A robot's track is driven by a pair of toothed discs on a common hub. This is the disc nearer the motor.

Track: hinge pins 9.6 mm apart, and one turn must move it 115.2 mm. Each link's running face lies 1.8 mm inside the line through its pins. Teeth enter a window in the link that is 3.6 mm long and 3.2 mm wide, the width lying along the axle.

Hub: a spindle 8 mm in diameter with one flat, 7 mm across; it must turn the disc and slide through by hand. Three M3 posts on a 19 mm circle tie this disc to its partner. The partner has a tooth in line with every post, and the teeth must match. One post lies in line with the spindle's flat.

Peak torque is 0.29 N m, which is 16 N of track pull. Dry indoor use. Quantity: 2,000 a year.

The travel per turn gives 115.2 / 9.6 = 12 teeth, and so a pin circle of 18.5 mm radius. Two thousand a year doesn't justify a press tool. I laser-cut teeth, bore and holes in one set-up, which also keeps the teeth true to the posts.

The sheet is 5052-H32, 2.5 mm thick, leaving 0.35 mm each side in the window. Teeth are 3.1 mm wide at the foot and 2 mm at the tip, with rounded corners to find the window. If one tooth takes all 16 N at its tip, 3.1 mm up, the foot sees about 12 MPa.

The root circle, 16.06 mm in radius, sits just under the link's running face. The bore is a D of 8.2 mm, 0.1 mm clear of the spindle all round, with its flat in line with a post and a tooth. Three arc windows lighten the disc and leave a 3 mm rim.

CAD program (build123d, mm):

```python
"""Inner sprocket disc."""

import math
from build123d import *

SHEET = 2.5
M3_CLEAR = 3.2
PITCH = 9.6
KNUCKLE_R = 1.8
STANDOFFS = 3
TEETH = 12
PITCH_R = PITCH / 2 / math.sin(math.pi / TEETH)
ROOT_R = PITCH_R * math.cos(math.pi / TEETH) - KNUCKLE_R - 0.05
TIP_R, TOOTH_FOOT, TOOTH_TIP = 19.2, 3.1, 2
SPROCKET_PCD = 19
SPROCKET_SLOT_R, SPROCKET_SLOT_W, SPROCKET_SLOT_ARC = 11.5, 3, 60
SPINDLE_D, SPINDLE_FLAT, SPINDLE_PLAY = 8, 7, 0.2


def piercing_sketch(pcd, slot_r, slot_w, slot_arc):
    """Holes for the standoffs, and an arc window between each two."""
    with BuildSketch() as piercing:
        with PolarLocations(pcd / 2, STANDOFFS):
            Circle(M3_CLEAR / 2)
        for k in range(STANDOFFS):
            with BuildLine(mode=Mode.PRIVATE) as middle:
                CenterArc((0, 0), slot_r, (k + 0.5) * 360 / STANDOFFS - slot_arc / 2, slot_arc)
            SlotArc(middle.wire(), slot_w)
    return piercing.sketch


def toothed_sketch():
    foot = math.sqrt(ROOT_R**2 - (TOOTH_FOOT / 2) ** 2)
    with BuildSketch() as toothed:
        with PolarLocations(0, TEETH):
            Polygon((foot, -TOOTH_FOOT / 2), (TIP_R, -TOOTH_TIP / 2), (TIP_R, TOOTH_TIP / 2), (foot, TOOTH_FOOT / 2), align=None)
        fillet([v for v in toothed.vertices() if math.hypot(v.X, v.Y) > TIP_R], 0.5)
        Circle(ROOT_R)
    return toothed.sketch


toothed, piercing = toothed_sketch(), piercing_sketch(SPROCKET_PCD, SPROCKET_SLOT_R, SPROCKET_SLOT_W, SPROCKET_SLOT_ARC)
with BuildPart() as disc:
    extrude(toothed, SHEET, dir=(0, 0, 1))
    extrude(piercing, SHEET, dir=(0, 0, 1), mode=Mode.SUBTRACT)
    with BuildSketch():  # D bore, keyed on the hub's flat
        Circle((SPINDLE_D + SPINDLE_PLAY) / 2)
        split(bisect_by=Plane.YZ.offset(SPINDLE_FLAT - SPINDLE_D / 2 + SPINDLE_PLAY / 2), keep=Keep.BOTTOM)
    extrude(amount=SHEET, mode=Mode.SUBTRACT)

result = disc.part
```
